The tray of a laboratory mixer tips on a universal joint, and this piece holds the joint up. Datum: centre of the lower seat.

- Lower seat on a 3 mm bracket: two M5 screws from below at (±5,0), entering 9 mm; two 2.5 mm spring pins at (0,±6.5), entering 13 mm.
- Upper seat at z 91, under a stop plate and the joint's fork: two M4 screws from above at (±5,0), entering 8 mm; two 2.5 mm spring pins at (0,±4.5), entering 5 mm.
- The pins keep the tray square to the housing.
- Worst load, a hand leaning on the tray: 100 N down with 16.4 N m of bending.
- Sensors and moving parts of the drives lie beside it, from 10.8 mm off the axis.
- Dry, inside a housing, 4 to 50 °C.
- Quantity: 2,000 a year.

This is a plain column, so I saw it from 20 mm round bar of free-cutting steel and turn, drill and tap the ends. Zinc plating is enough inside a housing.

The screw pattern sets the diameter more than the load does. An M5 thread at 5 mm from the axis reaches out to 7.5 mm, so 20 mm leaves 2.5 mm of wall; a 16 mm bar would leave 0.5 mm. At the drilled foot the section modulus is at least 680 mm³, and 16,400 / 680 = 24 MPa. The top leans by 16,400 × 91 / (205,000 × 7,850) = 0.0009 rad, or 0.05°, which nobody sees on a tray.

Threads are 12 mm deep, with 3 mm more for the drill. The pin holes are 14 mm deep, so the 13 mm of pin at the foot doesn't touch bottom. Both ends have a 0.5 mm chamfer.

The model, in build123d:

```python
"""Post."""

from build123d import *

UP = (Align.CENTER, Align.CENTER, Align.MIN)
EDGE = 0.5
TAP_DRILL = {3: 2.5, 4: 3.3, 5: 4.2}
BOTTOM_Z = 10
WALL = 3
FLOOR_Z = BOTTOM_Z + WALL
PAD_Z = FLOOR_Z + 1
PIVOT_Z = 131
YOKE_BACK = 17
YOKE_HOLES = 10
DISC_T = 6
POST_D, POST_HOLES, POST_THREAD = 20, 10, 12
DOWEL_D = 2.5
FOOT_DOWELS, HEAD_DOWELS = [(0, -6.5), (0, 6.5)], [(0, -4.5), (0, 4.5)]
BRACKET_T = 3
BRACKET_Z = PAD_Z + BRACKET_T
POST_L = PIVOT_Z - YOKE_BACK - DISC_T - BRACKET_Z

with BuildPart() as post:
    Cylinder(POST_D / 2, POST_L, align=UP)
    chamfer(post.edges().filter_by(GeomType.CIRCLE), EDGE)
    for d, pitch, dowels, z in ((5, POST_HOLES, FOOT_DOWELS, 0), (4, YOKE_HOLES, HEAD_DOWELS, POST_L)):
        with Locations((0, 0, z)):
            with GridLocations(pitch, 0, 2, 1):
                Cylinder(d / 2, 2 * POST_THREAD, mode=Mode.SUBTRACT)
                Cylinder(TAP_DRILL[d] / 2, 2 * (POST_THREAD + 3), mode=Mode.SUBTRACT)
            with Locations(*dowels):
                Cylinder(DOWEL_D / 2, 2 * (POST_THREAD + 2), mode=Mode.SUBTRACT)

result = post.part
```
